This shelf carries a 15 kg X-ray detector, whose centre hangs 120 mm below it, in any attitude.

Datum: the detector's turning axis and the shelf's underside; x points forward.
- Below: a bearing ring with four M5 threads on a 66 mm circle, at 45 degrees. Leads pass through its middle.
- Above, at x = 78: a turning motor, 32 mm in diameter, with a 14 mm pilot and M3 threads at y = +-12. Its face must be 8 mm above the datum.
- A 10 mm upright plate stands on the shelf from x = -69 to -59, with M4 threads in its lower edge at x = -64, y = +-36 and +-80. It runs on the lift's rails and keeps the shelf from tipping.
- A screw bearing at x = -40 takes M4 at y = +-20, and two M5 posts stand at x = 22.8, y = +-42. Through this bearing the lift's screw raises and lowers everything; against an end stop of the upright it pushes or pulls with up to 1500 N.

A round cover of 130 mm inner radius encloses it all. 300 a year.

The detector pulls with 147 N. Held sideways, it bends the joint to the upright with 147 x 0.12 = 18 N m. The lift's screw bends it more: at an end stop its 1500 N act 24 mm from the upright's middle, which gives 36 N m. Both can come at once, and add up to 54 N m. On a shelf 186 mm wide and 10 mm thick that is only 17 MPa, so the screws set the thickness, not the load.

The ring's M5 heads are sunk 7 mm from above, which leaves 3 mm under them. The motor stands in a recess 2 mm deep, which puts its face at the required 8 mm, and its M3 screws are sunk from below. Four countersunk M4 screws go up into the upright; each sees about 0.9 kN from the detector if they pry over 5 mm. The lift's screw acts 29 mm from the upright's back edge, and gives each 1500 x 29 / 5 / 4 = 2.2 kN. Together that is 3.1 kN, against the 5.8 kN or so that a countersunk M4 of grade 10.9 bears, so they must be of that grade.

I cut it from 6061-T6 plate by laser, then drill, counterbore from both faces, tap, and ream the motor's pilot. The front corners are rounded to 70 mm, as square ones would reach a radius of 145 mm and hit the cover. A 34 mm hole in the middle passes the leads.

CAD program (CadQuery, mm):

```python
"""Slide shelf; its underside, the brief's datum, lies at z = 597 here."""

import cadquery as cq

CLEARANCE = {3: 3.4, 4: 4.5, 5: 5.5, 6: 6.6, 8: 9, 10: 11, 12: 13.5, 16: 17.5}
COUNTERBORE = {3: 6.5, 4: 8.5, 5: 10.5, 6: 11.5, 8: 15, 10: 18, 12: 20}
TURN_BORE = 48
TURN_PCD = (66, 104)
TURN_MODULE = 1.5
TURN_TEETH = 84
TURN_PINION = 20
TURN_PLATE_T = 8
TURN_MOTOR = (32, 70, 6)
TURN_PILOT = 14
LIFT_PLATE_X = (-100, -85)
MINI_BLOCK = (32, 42, 16)
SLIDE_T = 10
SLIDE_HALF = 97
SHELF_Z = (597, 607)
LIFT_SCREW_X = -40
LIFT_MOTOR_X = 22.8
NECK_FRONT = 119
SIDES = (-1, 1)

TURN_MOTOR_X = TURN_MODULE * (TURN_TEETH + TURN_PINION) / 2
SLIDE_X = LIFT_PLATE_X[1] + MINI_BLOCK[2]
SHELF_T = SHELF_Z[1] - SHELF_Z[0]

part = (
    cq.Workplane("XY", origin=(SLIDE_X, 0, SHELF_Z[0]))
    .box(NECK_FRONT - 8 - SLIDE_X, 2 * (SLIDE_HALF - 4), SHELF_T, centered=(False, True, False))
    .edges("|Z and >X")
    .fillet(70)
)

# The leads' hole, and the seats of the bearing ring and the motor.
part = (
    part.faces(">Z").workplane(origin=(0, 0, 0))
    .hole(TURN_BORE - 14)
    .faces(">Z").workplane(origin=(0, 0, 0))
    .polarArray(TURN_PCD[0] / 2, 45, 360, 4)
    .cboreHole(CLEARANCE[5], COUNTERBORE[5], 7)
    .faces(">Z").workplane(origin=(TURN_MOTOR_X, 0, 0))
    .cboreHole(TURN_PILOT, TURN_MOTOR[0] + 1, SHELF_T - TURN_PLATE_T)
    .faces("<Z").workplane(origin=(0, 0, 0))
    .pushPoints([(TURN_MOTOR_X, s * 12) for s in SIDES])
    .cboreHole(CLEARANCE[3], COUNTERBORE[3], 3.5)
)

# Countersunk screws up into the slide
part = (
    part.faces("<Z").workplane(origin=(0, 0, 0))
    .pushPoints([(SLIDE_X + SLIDE_T / 2, y) for y in (-80, -36, 36, 80)])
    .cskHole(CLEARANCE[4], 2 * 1.12 * 4, 90)
)

# Threads for the lift screw's bearing and the lift motor's spacers
part = (
    part.faces(">Z").workplane(origin=(0, 0, 0))
    .pushPoints([(LIFT_SCREW_X, s * 20) for s in SIDES])
    .hole(4)
    .faces(">Z").workplane(origin=(0, 0, 0))
    .pushPoints([(LIFT_MOTOR_X, s * 42) for s in SIDES])
    .hole(5)
)

result = part
```
